Between a runner's knees, a hinge with a bare nut would catch on the other leg. Design a cover for the inner side of the knee. Datum: the knee's axis, on the upper leg bar's flat outer face.

The bar's round hub has a 22 mm radius. An M6 axle end stands 9.5 mm out of it, and a lock nut, 10 mm across flats and 7 mm high, goes on over the cover. The bar has a 3.97 mm hole, 9.5 mm above the axis, which is free for your use.

The lower leg turns behind the cover through 120°. Its screw heads pass 79 mm from the axis, and the upper cuff begins 60 mm above it. The cover must not turn with the leg. It meets sweat and knocks; four are needed a year.

The cover is held by the hinge's own nut, so it needs no screws. That nut bears on plastic: at 7 N m it would press with 5.8 kN on 46 mm², which is 126 MPa, and PA12 yields near 45. So it is turned only 0.5 N m beyond its own drag, which makes 9 MPa. PA12 is tough enough for knocks, and powder printing makes its hollows and peg without supports.

It is a rounded plate, 46 mm wide and 78 high, which covers the 44 mm hub. It runs from 23 mm above the axis to 55 below, clear of the upper cuff and of the passing screw heads. It takes the nut in a 16 mm well with a 2 mm floor. At 9 mm thick the nut would end level with the face, but the axle's tip would stand 0.5 mm proud, where it could scrape the other leg. So the cover is 10 mm thick, which sinks the tip 0.5 mm below the face and the nut 1 mm. A 5 mm radius round the outer edge lets the other leg slide off.

A peg of 3.6 mm, 3 mm long, enters the bar's spare hole and stops it from turning. The lower part is hollowed from behind, which leaves a 3 mm skin behind the flat face and 1.7 mm at the rounded lower edge.

The part in CadQuery (millimetres):

```python
"""Hinge cover."""

import cadquery as cq

BAR_HUB_R = 22
DOWEL_D = 4
PINION_DOWELS = ((-9.5, 0), (0, 9.5))

COVER_T, COVER_FLOOR = 10, 2  # the axle's tip, 9.5 above the bar, stays below the face

cover = (
    cq.Workplane("XY")
    .center(0, -16)
    .slot2D(2 * BAR_HUB_R + 34, 2 * BAR_HUB_R + 2, 90)
    .extrude(COVER_T)
    .faces(">Z")
    .edges()
    .fillet(5)
)
pocket = cq.Workplane("XY").center(0, -39).slot2D(34, 24).extrude(COVER_T - 3)
bore = cq.Workplane("XY").circle(6.4 / 2).extrude(COVER_T)
recess = cq.Workplane("XY").workplane(offset=COVER_FLOOR).circle(16 / 2).extrude(COVER_T)
cover = cover.cut(pocket).cut(bore).cut(recess)

# a peg against turning
peg = cq.Workplane("XY").center(*PINION_DOWELS[1]).circle((DOWEL_D - 0.4) / 2).extrude(-3)
cover = cover.union(peg)

result = cover
```
